This enclosure forms a drone's nose and holds a camera (30 × 24 × 36 mm) and a modem (36 × 30 × 12 mm), whose leads run back between two frame plates 20 mm apart. Measure from the centre of the plates' front edge, at the lower plate's top face, with x positive to the drone's left: two 5 mm posts stand between the plates at x ±44, 14 mm behind the edge, and the lens looks forward at x 11, height 0, through a 12 mm opening. A 2 mm lid that carries both devices closes the enclosure 21 mm below the datum; it has 3.4 mm holes at x −69, 36 and 69, both 7 and 41 mm ahead of the edge, and a notch 9 wide and 5 deep at x −14 in its front edge, 48 mm ahead. Sensor pods under 50 g each screw to the sides at x ±76, 24 mm ahead, at heights −15 and 19. Thirty a year, outdoors.

The housing is a 152 × 48 × 46 mm box with 2 mm walls, open below so that camera and modem come out with the lid. At 30 a year a mould can't pay, so it is powder printed in PA12, open side up.

A tongue 110 mm wide and 24 long fills the 20 mm between the plates. Two 5.3 mm holes in it drop over the posts, so the nose is held without brackets. A 50 × 14 mm passage runs through the tongue for the leads.

Six 11 mm columns take M3 inserts for the lid, and four inner bosses take those for the pods, since the 2 mm wall alone is too thin to hold an insert. The lens opening has a 1 mm flare outside. The lid's notch is carried up the front as a groove, with a 2 mm wall behind it.

The part in FreeCAD (millimetres):

```python
"""Front housing. The origin is the middle of its open underside, 24 mm ahead of the plates' front edge
and 21 mm below the lower plate's top face. The nose points to -y, the drone's left is +x, and z is up."""

import FreeCAD as App
import Part
from FreeCAD import Vector

SHELL = 2  # wall of printed boxes
BOND = 0.3  # play on diameter in a printed socket: more than the printer's 0.25
LEAD_IN = 0.5
SPACER_D = 5
ARM_Z = 278
ARM = 20
NOSE_Y = -222
HOUSING, HOUSING_Z = (152, 48, 46), 247
GROOVE_X, GROOVE_W, GROOVE_DEEP = -14, 9, 5
TONGUE, TONGUE_BOLTS = (110, 24), [(s * 44, -208) for s in (1, -1)]
LID_SCREWS = [(x, sy * 17) for x in (-69, 36, 69) for sy in (1, -1)]
CAMERA_AT = (11, -3)
LENS_Z = 21
LENS_D = 12
POD_Z = 270
POD_SCREWS = 34
SIDES = (1, -1)

# A place is a point and the way it faces.
NOSE = Vector(0, NOSE_Y - HOUSING[1] / 2, HOUSING_Z)
POD_SEATS = [(Vector(s * HOUSING[0] / 2, 0, POD_Z - HOUSING_Z + dz * POD_SCREWS / 2), Vector(s, 0, 0)) for s in SIDES for dz in SIDES]


def blind(places, d, depth, lead=0):
    """Flat holes that go in against each place's way, with a lead-in at the mouth."""
    holes = []
    for point, way in places:
        holes.append(Part.makeCylinder(d / 2, depth, point, way * -1))
        if lead:
            holes.append(Part.makeCone(d / 2 + lead, d / 2, lead, point, way * -1))
    return holes


def boss(places, d, height):
    """Round bosses that end at each place."""
    return [Part.makeCylinder(d / 2, height, point, way * -1) for point, way in places]


def under(points, z):
    return [(Vector(x, y, z), Vector(0, 0, -1)) for x, y in points]


def rounded_box(size, r):
    box = Part.makeBox(*size, Vector(-size[0] / 2, -size[1] / 2, 0))
    upright = [e for e in box.Edges if abs(e.CenterOfMass.z - size[2] / 2) < 0.01]
    return box.makeFillet(r, upright)


width, length, height = HOUSING
deck = ARM_Z - HOUSING_Z

housing = rounded_box(HOUSING, 4)
housing = housing.makeFillet(2, [e for e in housing.Edges if e.CenterOfMass.z > height - 0.01])

inside = height - SHELL
cavity = rounded_box((width - 2 * SHELL, length - 2 * SHELL, inside), 2)
groove_wall = GROOVE_W + 2 * SHELL
kept = [Part.makeBox(groove_wall, 2 * (GROOVE_DEEP + SHELL), inside,
                     Vector(GROOVE_X - groove_wall / 2, -length / 2 - GROOVE_DEEP - SHELL, 0))]
kept += [Part.makeCylinder(5.5, inside, Vector(x, y, 0)) for x, y in LID_SCREWS]
housing = housing.cut(cavity.cut(kept)).removeSplitter()

groove = Part.makeBox(GROOVE_W, 2 * GROOVE_DEEP, height, Vector(GROOVE_X - GROOVE_W / 2, -length / 2 - GROOVE_DEEP, 0))
housing = housing.cut(groove)

tongue = Part.makeBox(*TONGUE, ARM, Vector(-TONGUE[0] / 2, length / 2, deck - ARM / 2))  # goes between the centre plates
tongue = tongue.makeChamfer(1, [e for e in tongue.Edges if e.CenterOfMass.y > length / 2 + TONGUE[1] - 0.01])
housing = housing.fuse(tongue).removeSplitter()

cable_way = rounded_box((50, ARM - 6, TONGUE[1] + SHELL), 4)
cable_way.Placement = App.Placement(Vector(0, length / 2 - SHELL, deck), App.Rotation(Vector(1, 0, 0), -90))
housing = housing.cut(cable_way)

housing = housing.cut(blind(under([(x, y - NOSE.y) for x, y in TONGUE_BOLTS], deck - ARM / 2), SPACER_D + BOND, ARM, LEAD_IN))
housing = housing.fuse(boss(POD_SEATS, 9, 8)).removeSplitter()
housing = housing.cut(blind(POD_SEATS, 4, 8))
housing = housing.cut(blind([(Vector(CAMERA_AT[0], -length / 2, LENS_Z), Vector(0, -1, 0))], LENS_D, SHELL, 1))
housing = housing.cut(blind(under(LID_SCREWS, 0), 4, 9))

result = housing.removeSplitter()
Part.show(result)
```
